This gear brings the wrist motor's torque to a hollow reducer, which turns a robot's gripper.

- Datum: z = 0 is the top of the reducer's input flange. The flange has a spigot 54 mm across and 3.5 mm tall, and four M5 threads on a 72 mm circle.
- A fixed tube, 36 mm across, passes up the middle.
- The motor's pinion has 44 teeth of module 1.5 and 20 degrees. It stands 105 mm away, with its teeth from z = -1 to 17.
- A 50 x 65 x 7 mm ball bearing in the housing's roof steadies the gear. It lies from z = 20 to 27, and the roof's underside is at z = 20.
- The chamber is 159 mm across and filled with grease.
- Peak torque 47 Nm at up to 1,630 rpm, in both directions.
- 500 a year.

With 105 mm between centres, the gear needs 2 x 105 / 1.5 - 44 = 96 teeth. It is 16 mm wide, so the pinion overlaps it by 1 mm at each face. The peak tooth force is 47 / 0.072 = 650 N.

A neck rises from the gear to the roof and carries the bearing's inner ring on a 50.01 mm seat, against a 55 mm shoulder at z = 20. The bore is 42 mm, which clears the fixed tube by 3 mm all round and leaves a 4 mm wall under the bearing.

A recess, 54 mm across and 4 mm deep, centres the gear on the flange's spigot. The screw heads are 5 mm high but the roof is only 4 mm above the gear, so I sink them 6 mm. Clamped at about 6 kN each, four M5 hold some 130 Nm by friction.

The gear is turned from solid bar and its middle drilled: hollow bar of some 150 mm has a bore of about 80 mm, which would leave no metal for the neck. The teeth are hobbed in 16MnCr5 and case-hardened for wear.

CAD program (build123d, mm):

```python
"""J4 centre gear."""

import math
from collections import namedtuple
from functools import cache
from build123d import *

Screws = namedtuple("Screws", "size length grip places head", defaults=["Cap"])
Bearing = namedtuple("Bearing", "bore outer width")
Gearing = namedtuple("Gearing", "module pinion wheel width bore pilot bearing screws")
CUT = Mode.SUBTRACT
UP = (0, 0, 1)


def polar(length, angle, start=(0, 0)):
    return start[0] + length * math.cos(math.radians(angle)), start[1] + length * math.sin(math.radians(angle))


def circle(d, angles, z=0, start=0):
    angles = [start + k * 360 / angles for k in range(angles)] if isinstance(angles, int) else angles
    return tuple(Pos(*polar(d / 2, a), z) for a in angles)


CLEAR = {3: 3.4, 4: 4.5, 5: 5.5, 6: 6.6, 8: 9, 10: 11, 12: 13.5, 16: 17.5, 20: 22}
HEAD = {3: (5.5, 2.5), 4: (7, 3), 5: (8.5, 4), 6: (10, 5), 8: (13, 6), 10: (16, 8), 12: (18, 10), 16: (24, 14), 20: (30, 17)}
SEAT = 0.01
ORIGIN = (0, 0)
J4_GEARS = Gearing(1.5, 44, 96, 16, 42, 54, Bearing(50, 65, 7), Screws(5, 16, 10, circle(72, 4, 10)))
GEAR_GAP = 4
BACKLASH = 0.1


def disc(d, at=ORIGIN):
    return Pos(*at) * Face(Wire.make_circle(d / 2))


def half(*corners):
    """The half section of a turned piece through (diameter, z), (diameter, z, chamfer) or (diameter, z, -radius)."""
    spots, points = [Vector(c[0] / 2, 0, c[1]) for c in corners], []
    sizes = [c[2] if len(c) > 2 else 0 for c in corners]
    for k, (spot, size) in enumerate(zip(spots, sizes)):
        near = (spots[k - 1], spots[(k + 1) % len(spots)])
        points += [spot + (other - spot).normalized() * size for other in near] if size > 0 else [spot]
    face = Face(Wire.make_polygon(points))
    for spot, size in zip(spots, sizes):
        face = face.fillet_2d(-size, [face.vertices().sort_by_distance(spot)[0]]) if size < 0 else face
    return face


def rod(d, z0, z1, at=Pos()):
    return at * Pos(0, 0, z0) * Solid.make_cylinder(d / 2, z1 - z0)


def cleared(screws, at=Pos(), sunk=0):
    """Their clearance holes, with counterbores of that depth."""
    holes = [rod(CLEAR[screws.size], -screws.grip, 0, at * place) for place in screws.places]
    return holes + [rod(HEAD[screws.size][0] + 2, 0, sunk, at * place) for place in screws.places if sunk]


def toothed(module, teeth):
    """An involute spur gear's outline, 20 degrees, with a tooth on +x."""
    pitch = module * teeth / 2
    base, root, tip = pitch * math.cos(math.radians(20)), pitch - 1.25 * module, pitch + module
    involute = lambda r: math.degrees(math.tan(a := math.acos(min(base / r, 1))) - a)
    wide = lambda r: 90 / teeth - math.degrees(BACKLASH / 2 / pitch) + involute(pitch) - involute(r)
    low, edges = max(base, root), []
    for k in range(teeth):
        at = lambda r, side, n=k: polar(r, n * 360 / teeth + side * wide(r))
        for side in (-1, 1):
            edges.append(Edge.make_three_point_arc(at(low, side), at((low + tip) / 2, side), at(tip, side)))
            edges += [Edge.make_line(at(root, side), at(low, side))] if low > root else []
        edges += [Edge.make_line(at(tip, -1), at(tip, 1)), Edge.make_line(at(root, 1), at(root, -1, k + 1))]
    return Face(Wire(edges))


@cache
def wheel_blank(gears):
    tip, seat, shoulder = gears.module * (gears.wheel + 2), gears.bearing.bore + SEAT, gears.width + GEAR_GAP
    top = shoulder + gears.bearing.width
    with BuildPart() as blank:
        revolve(half((gears.pilot, 0, 0.5), (tip, 0), (tip, gears.width), (gears.bearing.bore + 5, gears.width), (gears.bearing.bore + 5, shoulder), (seat, shoulder),
                     (seat, top, 0.5), (gears.bore, top), (gears.bore, 4), (gears.pilot, 4)), Axis.Z)
        add(cleared(gears.screws, sunk=gears.width - gears.screws.grip), mode=CUT)
    return blank.part


def centre_gear(gears):
    with BuildPart() as gear:
        add(wheel_blank(gears))
        extrude(disc(gears.module * (gears.wheel + 6)) - toothed(gears.module, gears.wheel), gears.width, dir=UP, mode=CUT)
    return gear.part


@cache
def make_j4_centre_gear():
    return centre_gear(J4_GEARS)


result = make_j4_centre_gear()
```
